An axle's half shaft runs in a ball bearing behind a thick steel plate. This part keeps the bearing from moving outward.

All distances are from the plate's outer face, on the shaft's axis.
- The plate has an 89 mm hole, and four M8 threads at 90 degrees on a 118 mm circle.
- The bearing is 85 mm outside. Its outer ring, 73.8 mm inside, ends 20.6 mm below the face. Welding shifts this from machine to machine.
- A shim, 89 mm bore and 136 mm outside, nominally 3 mm thick, is chosen to suit and lies on the face.
- The bearing needs about 0.1 mm of end float.
- A 68 mm sprocket hub turns on the shaft from 4 mm outside the face outward. The chain starts 37 mm out.
- End thrust is up to 500 N. Chain grease is present.

Yearly need: 24.

The part has to reach down a hole to a ring that only a narrow edge may touch. So it is a flange with a spigot, turned from C45. The face that seats on the shim and the spigot are cut in one chucking, so they are square to each other.

The spigot is 23.5 mm long: 20.6 to the bearing plus 3 of shim, less 0.1 for float. It is 85 mm outside, which leaves 2 mm all round in the plate's hole. Its 76 mm bore keeps it on the outer ring, and clears the turning sprocket hub by 4 mm a side.

The flange is 136 mm across, like the shim, and 8 mm thick, with four 9 mm holes. With M8 cap heads it ends 19 mm from the face, well short of the chain. At 500 N the screws are hardly loaded; stiffness and a flat seat matter more.

The model, in FreeCAD:

```python
"""Bearing retainer. Its spigot reaches through the case plate to the outer ring of the half shaft's bearing.

z = 0 is the flange's seat on the shim, nominally 3 mm outside the plate's outer face; z runs outward, along the shaft's axis.
"""

import FreeCAD as App
import Part
from FreeCAD import Vector
from math import cos, radians, sin

T3_4 = 19.05
CLEAR = {4: 4.5, 5: 5.5, 6: 6.6, 8: 9, 10: 11, 12: 13.5, 16: 17.5}
AXLE_SHIM = 1.52
RETAINER_SHIM = 3.04
CASE_X = 520
CASE_IN = CASE_X + T3_4
SHAFT_BEARING = (45, 85, 19)  # a 6209, on whose seat a half shaft bears the pull of its overhung sprocket
FLANGE_PCD = 118
RETAINER = (76, 136, 8)
RETAINER_FLOAT = 0.1


def section(*corners):
    """Half the section of a round piece: corners (radius, z) or (radius, z, chamfer)."""
    places = [Vector(c[0], 0, c[1]) for c in corners]
    points = []
    for k, corner in enumerate(corners):
        here = places[k]
        neighbours = (places[k - 1], places[(k + 1) % len(places)])
        points += [here + (n - here).normalize() * corner[2] for n in neighbours] if len(corner) > 2 else [here]
    return Part.Face(Part.makePolygon(points + points[:1]))


def polar(radius, angle, centre=(0, 0)):
    return centre[0] + radius * cos(radians(angle)), centre[1] + radius * sin(radians(angle))


def bolt_circle(diameter, count, start=0, centre=(0, 0)):
    return [polar(diameter / 2, start + 360 * k / count, centre) for k in range(count)]


AXLE_END = CASE_X - AXLE_SHIM

(bore, outside, thick), nose, spigot = RETAINER, AXLE_END + RETAINER_FLOAT - CASE_IN - RETAINER_SHIM, SHAFT_BEARING[1] / 2
profile = section((bore / 2, nose, 0.5), (spigot, nose, 0.5), (spigot, 0), (outside / 2, 0, 0.5), (outside / 2, thick, 1), (bore / 2, thick, 1))
retainer = Part.makeSolid(profile.revolve(Vector(0, 0, 0), Vector(0, 0, 1), 360))
holes = [Part.makeCylinder(CLEAR[8] / 2, thick + 2, Vector(x, y, -1)) for x, y in bolt_circle(FLANGE_PCD, 4)]

result = retainer.cut(holes)
Part.show(result)
```
